In a benchtop liquid-handling robot, three optical sensors look up through the aluminium deck to see whether two tip boxes and a plate are in place. Design one cover for all three.

Datum: sensor A; x forward, y to the right, in mm. Sensor B is at (0, 135), C at (61, 42). Each is 5 mm across and ends 3 mm below the plane the ware rests on. Nothing may rise above that plane.

Sprung pins at (6.6, −46) and (6.6, 105) need a radius of 6.4 mm free. A guide bar stands on the same plane from x = 42 to 54 and y = −10 to 90; its M4 screws enter the deck at (48, 5) and (48, 75). Room ends at y = 159.

The deck's recess will be milled to your outline. Expect sample drops and 70% ethanol. 200 a year.

The cover has to reach three scattered sensors and still lie flush under the ware. I cut it from flat 2.5 mm stainless steel, which stands drops and ethanol once passivated. Of the 3 mm above the sensors, 0.5 mm is left as a gap.

A 21 mm wide trunk runs from x = 20 to 41, between the pins and the guide bar. Three branches leave it for the sensors. The one to C passes under the bar, and at 50 mm wide it stays between the bar's two screws.

The sight holes are 4.5 mm, smaller than the 5 mm sensors. A sensor set too high therefore meets the strip and can't lift a plate.

Four M3 countersunk screws hold it. Their heads are 1.9 mm deep, so they sink fully into the sheet. The outer corners have a 3.5 mm radius, which a cutter of up to 7 mm can follow in the recess.

CAD program (CadQuery, mm):

```python
"""Sensor strip. Sensor A, the brief's datum, lies at (288, 467) here; the ware rests on the plane z = 0."""

import cadquery as cq

SCREW, SCREW_CLEAR = 3, 3.4
STRIP_T, STRIP = 2.5, [((308, 329), (392, 624)), ((283, 320), (442, 492)), ((283, 320), (581, 624)), ((320, 356), (484, 534))]
STRIP_SCREWS = [(349, 491), (349, 527), (318, 402), (318, 612)]
EYES = [(288, 467), (288, 602), (349, 509)]


def patch(xs, ys, r):
    return (
        cq.Workplane("XY", origin=(xs[0], ys[0], -STRIP_T))
        .box(xs[1] - xs[0], ys[1] - ys[0], STRIP_T, centered=False)
        .edges("|Z")
        .fillet(r)
    )


strip = cq.Workplane("XY")
for xs, ys in STRIP:
    strip = strip.union(patch(xs, ys, 3.5))

strip = (
    strip.faces(">Z")
    .workplane(origin=(0, 0, 0))
    .pushPoints(EYES)
    .hole(4.5)
    .faces(">Z")
    .workplane(origin=(0, 0, 0))
    .pushPoints(STRIP_SCREWS)
    .cskHole(SCREW_CLEAR, 2.24 * SCREW, 90)
)

result = strip
```
